- Hangs a camera's tilt drive under its pan shaft. Any slack or twist here is an error in the survey.
- Datum: the tilt axis, z along it from the block's middle, x up.
- Pan shaft: a flat face at x = 51, with a 16 mm pilot 2 mm long. On a 13 mm radius it has a 4 mm dowel toward +z and M4 threads 60°, 180° and 300° from it.
- Tilt drive: a 72 mm round block with two flats 64 mm apart. Each flat has M4 threads at x = ±9, z = 3, and takes 6 mm dowels at x = ±9, z = -5.
- The camera's plate swings ±90° round the tilt axis, 44 mm from it. The cheek that carries it swings past the fork's side, from z = 20 outward.
- Load: 55 N of weight; 6 N m about either axis.
- Sewer water, short flooding.
- 5 a year.

A bolted bracket would add joints between two measured axes, so the fork is one piece: a U milled from 6061 in three set-ups and anodised.

The legs stand 64 mm apart to fit the flats. The bridge's underside is 41 mm above the tilt axis, 5 mm clear of the round block. The legs end 15 mm below the axis: their corner is then hypot(15, 38) = 41 mm away, inside the plate's 44 mm. The fork is 38 mm wide along z, so its side at z = 19 is 1 mm clear of the cheek.

Legs of 6 mm are enough. If each bends under half of 6 N m, its net section at the holes, 27.5 × 6 mm, sees 18 MPa. The bridge is 10 mm thick, with a pilot bore 3 mm deep; the extra millimetre holds a gasket.

One 4 mm dowel fixes the fork's heading on the pan shaft. Two 6 mm dowels in each leg fix the block, and their holes are reamed through leg and block together, so the two stay a pair.

CAD program (OpenSCAD, mm):

```openscad
// Tilt fork.

$fn = 96;

CLEAR_4 = 4.5;  // ISO 273 medium
LEAD_IN = 0.5;
DOWEL_D = 4;  // ISO 2338 pin to the pan shaft
JOINT_FLATS = 64;
JOINT_L = 22;
JOINT_SCREW = 9;
OUTPUT_FACE = 9;
OUTPUT_PILOT = 16;
OUTPUT_BOLTS = 13;
JOINT_DOWEL_Z = -16;
PULL_DOWEL_D = 6;
PAN_Z = 238;
TILT_Z = 178;
FORK_W = 38;
FORK_LEG = 6;
FORK_TOP = 10;
FORK_TIP = 15;

OUTPUT_SCREWS = [60, 180, 300];
JOINT_SCREW_Z = -8;
FORK_H = PAN_Z - OUTPUT_FACE - TILT_Z;

inner = JOINT_FLATS / 2;
outer = JOINT_FLATS / 2 + FORK_LEG;
eps = 0.01;

// Hole from the origin up along Z; lead_in breaks the mouth's edge.
module drill(d, depth, lead_in = 0) {
    translate([0, 0, -eps])
        cylinder(d = d, h = depth + eps);
    if (lead_in > 0)
        translate([0, 0, -eps])
            cylinder(r1 = d / 2 + lead_in + eps, r2 = d / 2, h = lead_in + eps);
}

// Flat outline of the fork, open towards -X.
module fork_outline() {
    difference() {
        hull() for (s = [-1, 1]) {
            translate([-FORK_TIP + 2, s * (outer - 2)]) circle(r = 2);
            translate([FORK_H - 10, s * (outer - 10)]) circle(r = 10);
        }
        hull() {
            translate([-FORK_TIP - 1, -inner]) square([1, 2 * inner]);
            for (s = [-1, 1])
                translate([FORK_H - FORK_TOP - 9, s * (inner - 9)]) circle(r = 9);
        }
    }
}

// Z is the tilt axis, +X points up along the pan axis
difference() {
    linear_extrude(height = FORK_W, center = true) fork_outline();

    // Output face: pilot, screws and dowel
    translate([FORK_H, 0, 0]) rotate([0, -90, 0])
        drill(OUTPUT_PILOT, 3, LEAD_IN);
    for (a = OUTPUT_SCREWS)
        translate([FORK_H, OUTPUT_BOLTS * sin(a), OUTPUT_BOLTS * cos(a)]) rotate([0, -90, 0])
            drill(CLEAR_4, FORK_TOP + eps);
    translate([FORK_H, 0, OUTPUT_BOLTS]) rotate([0, -90, 0])
        drill(DOWEL_D, FORK_TOP + eps, LEAD_IN);

    // Legs: dowels and screws to the joint
    for (s = [-1, 1], x = [-JOINT_SCREW, JOINT_SCREW]) {
        translate([x, s * outer, JOINT_L / 2 + JOINT_DOWEL_Z]) rotate([s * 90, 0, 0])
            drill(PULL_DOWEL_D, FORK_LEG + eps, LEAD_IN);
        translate([x, s * outer, JOINT_L / 2 + JOINT_SCREW_Z]) rotate([s * 90, 0, 0])
            drill(CLEAR_4, FORK_LEG + eps);
    }
}
```
